A mower's blade spindle, 24.98 mm thick, turns at about 2,170 rpm in two sealed 25 × 52 × 15 bearings, whose inner rings are 33.6 mm across. An M12 screw at the spindle's end clamps both inner rings, and something must hold them apart so that the clamping never reaches the balls. The housing is 70 mm long and each bearing lies flush with one of its ends; the shoulders behind the outer rings are 39.8 mm apart, and the bore between them is 46 mm. 200 spindles are built a year.

The clamping force has to pass from one inner ring to the other, so the part is a plain sleeve that turns with the spindle. I bore and part it from S235 bar; it needs no hardening, as nothing slides on it.

Its length is the one size that matters. Two flush bearings leave 70 − 2 × 15 = 40 mm, which is 0.2 mm more than the distance between the housing's shoulders. The inner rings therefore meet the sleeve while each outer ring still has 0.1 mm of room, and tightening the screw can't preload the balls.

The outside is 32 mm, inside the ring's 33.6 mm, so it stays off the seals and 7 mm from the housing. The 25.2 mm bore slips over the spindle. Zinc plating guards against damp.

CAD program (CadQuery, mm):

```python
"""Spindle spacer."""

import cadquery as cq

BEARING_6205 = (25, 52, 15, 33.6)
SPINDLE_COLLAR_D = 32
SPINDLE_HOUSING_Z = (-45, 25)


def sleeve(d, bore, length):
    return cq.Workplane("XY").circle(d / 2).circle(bore / 2).extrude(length)


HOUSING_L = SPINDLE_HOUSING_Z[1] - SPINDLE_HOUSING_Z[0]
SPINDLE_SPACER = (SPINDLE_COLLAR_D, 25.2, HOUSING_L - 2 * BEARING_6205[2])

result = sleeve(*SPINDLE_SPACER)
```
